An arm's hub turns about a fixed 40 mm spindle on two taper roller bearings, 40 x 68 x 19, whose outer rings rest on shoulders 52 mm apart. The piece between their inner rings sets the preload when a locknut clamps the stack, and a friction pad works on it too. The pad is 14 mm across, comes in radially at mid-length and presses with 1,600 N. Next to the bearings, nothing wider than 46 mm clears their cages; between them the hub is 60 mm inside. The space is filled with grease. One goes into each of 20 machines a year.

Spacer and drum can be one turned ring, since both stand still on the spindle. The bore is 40.1 mm, an easy slide on the journal.

Each end is 46 mm across, the most that the cages allow, for 16.5 mm as turned, and gives the inner ring a face about 2 mm wide between the chamfers. The middle rises to 56 mm, which clears the hub by 2 mm and gives the pad a longer lever. That band is 20 mm wide, 3 mm more than the pad on each side.

Length is what matters. At a nominal 52 mm the bearings just meet their rings; a shorter drum lets the locknut draw them tighter. The ends are therefore ground to the length that gives the preload. Bearings and hub scatter by some tenths of a millimetre, so that length can also come out above 52 mm. A drum turned to 52 mm would then be some tenths too short, and the locknut would draw the bearings too tight. So it is turned to 53 mm, with 0.5 mm more on each end. Grinding that off takes the end chamfers with it, and the edges are broken by 0.5 mm again before the drum goes in. C45 grinds well and wears slowly under the pad.

The model, in CadQuery:

```python
"""Brake drum."""

import cadquery as cq

TAPER_SPACER = 46
ARM_HUB_H = 108
ARM_HUB_SEAT = 28
DRUM_D = 56  # the brake drum lies between the cones, and is ground to the length that preloads them
DRUM_STOCK = 0.5  # on each end, for grinding; the edges are broken again afterwards
DRUM_H = ARM_HUB_H - 2 * ARM_HUB_SEAT + 2 * DRUM_STOCK
BORE_D = 40.1
CHAMFER = 0.5

rim = (
    cq.Workplane("XY", origin=(0, 0, 16 + DRUM_STOCK))
    .circle(DRUM_D / 2)
    .extrude(20)
    .edges("%CIRCLE")
    .chamfer(CHAMFER)
)

result = (
    cq.Workplane("XY")
    .circle(TAPER_SPACER / 2)
    .extrude(DRUM_H)
    .edges("%CIRCLE")
    .chamfer(CHAMFER)
    .union(rim)
    .faces(">Z")
    .workplane(origin=(0, 0, DRUM_H))
    .hole(BORE_D)
    .edges("%CIRCLE")
    .edges(cq.selectors.RadiusNthSelector(0))
    .chamfer(CHAMFER)
)
```
